This is the lower arm of hand tweezers for 3 inch wafers (76.2 x 0.38 mm, 4 g). It carries the wafer from below and stops its rim. Distances run forward from the centre of the tail joint, heights from the tail's upper face.

- Tail: flat against the upper arm's, from 9 mm ahead to 5 mm behind. The joint is 4 mm across and softens 2 mm around it.
- Wafer: rim at 110.9 mm forward and 7.3 mm down; its plane rises forward at 14°.
- The upper arm presses 3.1 to 5.1 mm in from the rim, over a 12 mm width. Its handle mirrors this one, and under a hard pinch the two grips meet.
- Back contact: within 12 mm of the rim.
- It must slide under a wafer on a bench and let liquid drain.
- Pinched 52 mm forward: turns 2.5° at under 2 N and springs back; carries 5 N with 1.2 N at the wafer; survives 70 N with 8 N there.
- Deionised water, solvents, 200 °C; non-magnetic.
- 3,000 a year.

The wafer's weight hangs well ahead of the rim, so the support must reach past the pressing zone. I make it a 9.4 mm paddle, inside the 12 mm limit. A step behind it stops the rim, its heel coined to R0.2, because a 0.5 mm radius would let the wafer ride up.

The arm is quarter-hard 316L, non-magnetic and springy. It is laser cut from 1.52 mm sheet, milled thin from the outer face and then bent. The grip keeps full thickness to stay straight. A leaf 0.55 mm thick does the bending, at 213 MPa under the 5 N pinch against a yield of 515. The tail is 0.75 mm thick where the joint softens it. At 8 N the neck, 2.9 x 0.92 mm, sees roughly 340 MPa, which I want tested.

Four slots of 1.7 x 5.6 mm drain the paddle. Its bowed edge is ground from above to 0.07 mm, to pass under a wafer, at 18° so that a flat wheel clears the handle.

The part in build123d (millimetres):

```python
"""Paddle arm. x runs back from the paddle's edge, with the tail joint's centre at x = 120; z = 0 is the tail's upper face."""

from collections import namedtuple
from math import cos, radians, sin, tan
from build123d import *

LENGTH = 125
JAW_W = 12
SHOULDER_X = 13
CREST_X = 33.5  # the shank thins from here to the head
HIP_X = 88  # the grip thins from here to the spring leaf
LEAF_X = 102
ROOT_X = 111  # the leaves bear on each other here, and thicken toward the weld
SPREAD = 3.7  # degrees of spring set in each arm; under a hard pinch the grips meet and spare leaves and necks
SET_X, SET_R = 108, 80  # the bend that opens the arm; both bends are short enough to take a lasting set
BOW_X, BOW_R = 25, 150  # the bend back, so that the heads lie parallel
WELD_X, WELD_D = 120, 4  # the spot weld's nugget, dressed flush
WELD_HEAT = 2  # the ring that the weld softens
LAND_X = WELD_X - WELD_D / 2 - WELD_HEAT  # all softened metal lies in the thick tail behind here
GRIP_T = 1.52  # 16 gauge sheet, as rolled
TAIL_T = 0.75  # thicker than the leaf, to carry the weld
LEAF_T = 0.55
JAW_T = 0.5
EDGE_BEVEL = 0.7
GROOVES = 40  # across the grip's underside
GROOVE_X = 48
GROOVE_PITCH = 1
GROOVE_DEPTH = 0.3
NECK = (23.5, 1.45)
SHANK = (GROOVE_X, 3.5)
HIP = (HIP_X, 4.2)
TAIL = (WELD_X, 4.6)
CORNER_R = 0.8  # shoulders and paddle
BEND_R = JAW_T
WALL_LEAN = 12
Jaw = namedtuple("Jaw", "side toe_x length tilt drop")
PADDLE = Jaw(side=-1, toe_x=0, length=9.4, tilt=14, drop=2.3)
STOP_R = 0.2  # coined into the paddle's heel, so that the rim lies flat against the step
PADDLE_BOW = 0.7
EDGE_R = JAW_W ** 2 / (8 * PADDLE_BOW) + PADDLE_BOW / 2
LEAD_IN = (1.3, 0.43)  # long, deep, on the upper face: the edge passes under a rim that lies flat
SLOTS = 4
SLOT_L, SLOT_W, SLOT_PITCH = 5.6, 1.7, 2.8
SLOT_X = 5.4  # middle, from the paddle's edge
SLOPE = tan(radians(SPREAD))
HEAD_Z = (SET_X - BOW_X) * SLOPE


def above(x, lift):
    """The point at x, seen from the side, that lies lift above the straight runs of an arm's inner face."""
    return x, min(max(SET_X - x, 0) * SLOPE, HEAD_Z) + lift


def spine(lift, end=LENGTH + 1):
    """An arm's inner face seen from the side, raised by lift, from the tail to the shoulders."""
    with BuildLine() as face:
        FilletPolyline([above(x, lift) for x in (end, SET_X, BOW_X, SHOULDER_X)], radius=(SET_R, BOW_R))
    return face.wire()


def outline(front_x):
    """An arm seen from above, cut square at front_x."""
    with BuildSketch() as plan:
        with BuildLine():
            shank = Line(NECK, SHANK)
            shoulder = TangentArc(NECK, (SHOULDER_X, JAW_W / 2), tangent=-(shank % 0))
            Line(shoulder @ 1, (front_x, JAW_W / 2))
            grip = TangentArc(SHANK, HIP, tangent=shank % 1)
            waist = TangentArc(HIP, TAIL, tangent=grip % 1)
            mirror(about=Plane.XZ)
            TangentArc(TAIL, (TAIL[0], -TAIL[1]), tangent=waist % 1)
            Line((front_x, JAW_W / 2), (front_x, -JAW_W / 2))
        make_face()
    return plan.sketch


def band(thickness, end=LENGTH + 1):
    """An arm of one thickness, seen from the side."""
    inner, outer = spine(0, end), spine(thickness, end)
    with BuildSketch() as side:
        with BuildLine():
            add([inner, outer])
            for x in (end, SHOULDER_X):
                Line(above(x, 0), above(x, thickness))
        make_face()
    return side.sketch


def reliefs(end=LENGTH + 1):
    """Where the outer face falls away from the grip, seen from the side."""
    bow_t = JAW_T + (GRIP_T - JAW_T) * (BOW_X - SHOULDER_X) / (CREST_X - SHOULDER_X)
    with BuildSketch() as side:
        with BuildLine():  # spring leaf and tail
            leaf = FilletPolyline([above(x, LEAF_T) for x in (ROOT_X, SET_X, LEAF_X)], radius=SET_R)
            ramp = TangentArc(leaf @ 1, above(HIP_X, GRIP_T), tangent=leaf % 1)
            Polyline(ramp @ 1, (end, HEAD_Z), (end, TAIL_T), (LAND_X, TAIL_T), leaf @ 0)
        make_face()
        with BuildLine():  # taper to the head
            taper = FilletPolyline(above(SHOULDER_X, JAW_T), above(BOW_X, bow_t), above(CREST_X, GRIP_T), radius=BOW_R)
            Polyline(taper @ 1, taper @ 0 + (0, HEAD_Z), taper @ 0)
        make_face()
    return side.sketch


def handle():
    """Tail to shoulders, alike in both arms, with the bevelled face up and as yet without ribs."""
    plan, side, thinned = outline(0), band(GRIP_T), reliefs()
    with BuildPart() as arm:
        extrude(Plane.XZ * side, amount=JAW_W, both=True)
        extrude(plan, amount=JAW_W, both=True, mode=Mode.INTERSECT)

        back = [face for face in arm.faces() if face.normal_at().Z > 0.9]
        chamfer([edge for face in back for edge in face.edges() if abs(edge.center().Y) > 1], EDGE_BEVEL)
        extrude(Plane.XZ * thinned, amount=JAW_W, both=True, mode=Mode.SUBTRACT)
    return arm.part


def sole_plane(jaw):
    """The upper face of the paddle: origin at the toe, x toward the heel."""
    head_top = jaw.side * (HEAD_Z + JAW_T / 2) + JAW_T / 2
    bend_z = head_top - jaw.drop + JAW_T + BEND_R
    toe_z = bend_z - BEND_R * cos(radians(jaw.tilt)) + (jaw.length - BEND_R) * sin(radians(jaw.tilt))
    return Plane(Location((jaw.toe_x, 0, toe_z), (0, jaw.tilt, 0)))


def jaw_line(jaw, extra=0):
    """The middle of a jaw's metal seen from the side: toe, heel, knee, shoulder."""
    radius, head_z = BEND_R + JAW_T / 2, jaw.side * (HEAD_Z + JAW_T / 2)
    heel_at = jaw.length - BEND_R + radius * tan(radians(90 - WALL_LEAN + jaw.tilt) / 2)
    toe, heel = (sole_plane(jaw).from_local_coords((x, 0, -JAW_T / 2)) for x in (-extra, heel_at))
    knee_x = heel.X + (head_z - heel.Z) * tan(radians(WALL_LEAN))
    with BuildLine() as middle:
        FilletPolyline((toe.X, toe.Z), (heel.X, heel.Z), (knee_x, head_z), (SHOULDER_X, head_z), radius=radius)
    return middle.line


def rim_stop():
    """The nose of the punch that coins the paddle's heel, seen from the side."""
    sole, wall = sole_plane(PADDLE), Vector(0, 0, 1).rotate(Axis.Y, WALL_LEAN)
    leg = BEND_R * tan(radians(90 - WALL_LEAN + PADDLE.tilt) / 2)
    corner = sole.from_local_coords((PADDLE.length - BEND_R + leg, 0, 0))
    with BuildSketch() as nose:
        with BuildLine():
            points = (corner - sole.x_dir * leg, corner, corner + wall * leg)
            tip = FilletPolyline([(point.X, point.Z) for point in points], radius=STOP_R)
            Line(tip @ 1, tip @ 0)
        make_face()
    return nose.sketch


def jaw_side(jaw, extra=0):
    """A head and its jaw, seen from the side."""
    metal = trace(jaw_line(jaw, extra), line_width=JAW_T)
    return metal - rim_stop() if jaw is PADDLE else metal


def paddle_cuts():
    """What is cut out of the square paddle: the corners ahead of its bowed edge, and the drain slots."""
    with BuildSketch() as blade:
        with BuildLine():
            bow = ThreePointArc((PADDLE_BOW, JAW_W / 2), (0, 0), (PADDLE_BOW, -JAW_W / 2))
            Polyline(bow @ 1, (SLOT_X, -JAW_W / 2), (SLOT_X, JAW_W / 2), bow @ 0)
        make_face()
        fillet(blade.vertices().group_by(Axis.X)[0], CORNER_R)
    with BuildSketch() as cuts:
        Rectangle(SLOT_X, 2 * JAW_W)
        add(blade.sketch, mode=Mode.SUBTRACT)
        with Locations((SLOT_X, 0)), GridLocations(0, SLOT_PITCH, 1, SLOTS):
            SlotOverall(SLOT_L, SLOT_W)
    return cuts.sketch


def plain_arm(jaw):
    """A ribbed handle with its head and a square jaw."""
    body, side = handle(), jaw_side(jaw)
    outward = Plane.XZ.rotated((0 if jaw.side > 0 else 180, 0, 0))
    with BuildPart() as arm:
        add(body if jaw.side > 0 else body.mirror(Plane.XY))
        extrude(Plane.XZ * side, amount=JAW_W / 2, both=True)
        fillet(arm.edges().filter_by(Axis.Z).sort_by_distance((SHOULDER_X, 0, 0))[:2], CORNER_R)

        with BuildSketch(outward):  # V grooves between the ribs
            with Locations(Location(above(GROOVE_X, GRIP_T), -SPREAD)):
                with GridLocations(GROOVE_PITCH, 0, GROOVES, 1, align=Align.MIN):
                    RegularPolygon(GROOVE_DEPTH, 4)
        extrude(amount=JAW_W, both=True, mode=Mode.SUBTRACT)
    return arm.part


body, sole, cuts = plain_arm(PADDLE), sole_plane(PADDLE), paddle_cuts()
long, deep = LEAD_IN
with BuildPart() as arm:
    add(body)
    extrude(sole * cuts, amount=2 * JAW_T, both=True, mode=Mode.SUBTRACT)

    with BuildSketch(Plane(sole.origin, x_dir=sole.x_dir, z_dir=-sole.y_dir)):  # the lead-in follows the bow
        Polygon((-long, -2 * deep), (2 * long, deep), (-long, deep), align=None)
    revolve(axis=Axis(sole.from_local_coords((EDGE_R, 0, 0)), sole.z_dir), mode=Mode.SUBTRACT)

result = arm.part
```
